A clear plastic guard covers a robot's drive belt. Two of its fixing points share the M4 screws that hold belt idlers, and those screws must be tight without cracking the guard. The piece goes between idler and guard.

- Datum: the end of the idler's fixed sleeve, 6.5 mm across.
- The idler's turning roller, 12 mm across, stops 0.5 mm short of that end and must stay free.
- The guard's back lies 3 mm from the datum. It is 3 mm thick, with a 6.8 mm hole.
- A washer 9 mm across lies under the screw's head.
- Clamping force: about 2 kN.
- Needed: 2 a year.

The screw's force has to bypass the plastic. I give the spacer a spigot that passes through the guard and meets the washer, so the clamped stack is metal from end to end.

The spigot stands 3.25 mm beyond the shoulder. Just 0.1 mm more than the guard's nominal thickness wouldn't do, because acrylic sheet sold as 3 mm varies by more than that: extruded sheet by about 5%, or 0.15 mm, and cast sheet by more. On a guard of 3.15 mm, a spigot of 3.1 mm would be 0.05 mm too short, and the screw would squeeze the plastic. So I make the spigot 0.1 mm longer than the thickest extruded sheet, and ask the guard's designer for extruded sheet, 3.15 mm thick at most. A guard of just 3 mm then has 0.25 mm of play under the washer, and one of 2.85 mm has 0.4 mm. The washer still keeps it on, and its third fixing point clamps it. At 6.2 mm diameter it has 0.3 mm of play all round in its hole.

The shoulder is 9 mm across and 3 mm long, which sets the guard's distance. With a 4.2 mm bore, the spigot's section is 16 mm², so 2 kN gives about 122 MPa. Free-cutting brass suits that, and the whole piece is turned, drilled and parted off in one chucking.

CAD program (OpenSCAD, mm):

```openscad
// Guard spacer. Its spigot passes through the guard, so that the idler's screw clamps metal and not acrylic.

$fn = 96;

guard_t = 3;
guard_standoff = 18;
idler_l = 15;
bore = 4.2;
outside = 9;
length = guard_standoff - idler_l;
spigot_d = 6.2;
spigot_l = 1.05 * guard_t + 0.1;  // extruded sheet is up to 5% thicker than its nominal size
eps = 0.01;

difference() {
    union() {
        cylinder(d = outside, h = length);
        cylinder(d = spigot_d, h = length + spigot_l);
    }
    translate([0, 0, -eps])
        cylinder(d = bore, h = length + spigot_l + 2 * eps);
}
```
